- Closes the top of a crane's end carriage, a box beam on two wheels.
- Datum: the carriage's middle, with heights from the rail head.
- The upper face lies at 245 mm. End plates stand at ±1,690 mm; side webs have their outer faces at ±80 mm.
- Wheels at ±1,500 mm have their centres at 125 mm. They are 282 mm over the flanges and 95 mm wide.
- Girders rest on pads centred at ±530 mm.
- M5 fixings are needed for a laser (x 1,650, y ±38), a brake resistor (x ±208, y 0) and an earth lug (x 1,038.5, y -60).
- Wheel load: 23 kN each.
- 24 a year; both carriages of a crane use the same plate.

Between the girders the carriage bends under 23 kN × 0.97 m = 22 kNm. With this plate at 180 × 12 mm as its upper flange, the box sees about 43 MPa, so S355 has plenty in hand. The plate stands 10 mm beyond each web, which leaves a ledge for the outside fillet weld.

The wheels are taller than the carriage and must stand through. At the plate's underside a wheel flange is 181 mm long, so openings of 220 × 110 mm leave 19 mm at each end and 7.5 mm at each side. Bending is close to zero over the wheels, so the openings cost little strength. Their corners have a 12 mm radius.

Laser cutting makes outline and openings together, and marks the five M5 holes. Their 4.2 mm pilots are too small to cut cleanly through 12 mm of steel, so they are drilled and then tapped. The plate is painted once it is welded into the carriage. Under the earth lug a spot of 15 mm diameter stays bare, since paint would insulate it.

The model, in CadQuery:

```python
"""Carriage top. z = 0 is the plate's underside, 233 mm over the rail head."""

import cadquery as cq

BOTH = (-1, 1)
WHEELBASE, CARRIAGE_L, CARRIAGE_W, CARRIAGE_T = 3000, 3380, 180, 12
LASER_X = 1650
CABINET_X = 1070
ENTRY_XS = [21 * (k - 7.5) for k in range(16)]
EARTH_ENTRY = 6
CARRIAGE_EARTH = (CABINET_X + ENTRY_XS[EARTH_ENTRY], -60)
EAR = 8
LASER = (60, 60, 60)
RESISTOR = (120, 400, 130)


def ears(unit):
    """The distances of an electrical unit's two screws from its middle."""
    return [s * (unit[1] / 2 + EAR) for s in BOTH]


def make_carriage_top():
    # the wheels stand through
    wheel_openings = (
        cq.Workplane("XY")
        .rarray(WHEELBASE, 1, 2, 1)
        .rect(220, 110)
        .extrude(CARRIAGE_T)
        .edges("|Z")
        .fillet(12)
    )
    laser_screws = [(LASER_X, y) for y in ears(LASER)]
    resistor_screws = [(x, 0) for x in ears(RESISTOR)]  # between the girders, in the open air
    return (
        cq.Workplane("XY")
        .box(CARRIAGE_L, CARRIAGE_W, CARRIAGE_T, centered=(True, True, False))
        .cut(wheel_openings)
        .faces(">Z")
        .workplane(origin=(0, 0, 0))
        .pushPoints([*laser_screws, *resistor_screws, CARRIAGE_EARTH])
        .hole(5)
    )


result = make_carriage_top()
```
